We need the piece that hangs one end of a 432 mm wide instrument on the front rail of a 19 inch rack; both ends need one, so 8,000 a year. Take the instrument's side face, front face and mid-height as datum. The side has M4 threads 14 and 58 mm behind the front, 12 mm above and below the middle. The rail's holes lie 16.55 mm outboard of the side, 31.75 mm apart about the middle, and the panel edge has to come 25.3 mm outboard.

Behind the rail there is 9 mm free beside the instrument, screw heads included, and one rack unit is 44.45 mm high. With a hand on the instrument's rear edge, each end takes 63 N downwards and a moment of 10 Nm that tips the rear down. The piece must also connect the instrument electrically to the rack, in dry indoor air.

An angle does this: a leg along the side and an ear on the rail. The moment puts 10,000 / 31.75 = 315 N at each rail hole. With a lever of 15.4 mm to the middle of the leg and half the 43 mm height working, 2.28 mm sheet sees 260 MPa. That calls for S355, which yields at 355.

The leg is 67 mm long to take both pairs of screws. Its 4.3 mm holes are close on M4, because play there lets the instrument's rear sag. The thickness leaves 6.7 mm beside it for washers and heads. Slots of 9.5 x 6.6 mm take up the spread of the rails.

At 8,000 a year I use a progressive die, with an inside radius of 3.5 mm, about one and a half thicknesses. Everything is symmetric about mid-height, so the same piece turned over fits the other end. Powder coat is masked at the screw seats and round the slots, for the electrical bond.

The model, in CadQuery:

```python
"""Rack bracket. Its heel lies on the z axis; turned over, it serves the other end."""

import cadquery as cq

WIDTH, HEIGHT = 432, 43
M4_CLOSE = 4.3
PANEL_W, RACK_HOLES, RACK_PITCH, RACK_SLOT = 482.6, 465.1, 31.75, (9.5, 6.6)
BRACKET_T, BRACKET_R, BRACKET_L, BRACKET_CORNER = 2.28, 3.5, 67, 2  # 13 gauge
EAR = (PANEL_W - WIDTH) / 2
BRACKET_HOLES = [(back, up) for back in (14, 58) for up in (-12, 12)]

angle = [
    (0, 0),
    (0, -BRACKET_L),
    (BRACKET_T, -BRACKET_L),
    (BRACKET_T, -BRACKET_T),
    (EAR, -BRACKET_T),
    (EAR, 0),
]
bracket = (
    cq.Workplane("XY", origin=(0, 0, -HEIGHT / 2))
    .polyline(angle)
    .close()
    .extrude(HEIGHT)
    .edges(cq.selectors.NearestToPointSelector((BRACKET_T, -BRACKET_T, 0)))
    .fillet(BRACKET_R)
    .edges(cq.selectors.NearestToPointSelector((0, 0, 0)))
    .fillet(BRACKET_R + BRACKET_T)
    .edges("(|Y and >X) or (|X and <Y)")
    .fillet(BRACKET_CORNER)
)

rack_slots = (
    cq.Workplane("XZ")
    .center((RACK_HOLES - WIDTH) / 2, 0)
    .rarray(1, RACK_PITCH, 1, 2)
    .slot2D(*RACK_SLOT)
    .extrude(BRACKET_T)
)
side_holes = (
    cq.Workplane("YZ")
    .pushPoints([(-back, up) for back, up in BRACKET_HOLES])
    .circle(M4_CLOSE / 2)
    .extrude(BRACKET_T)
)

result = bracket.cut(rack_slots).cut(side_holes)
```
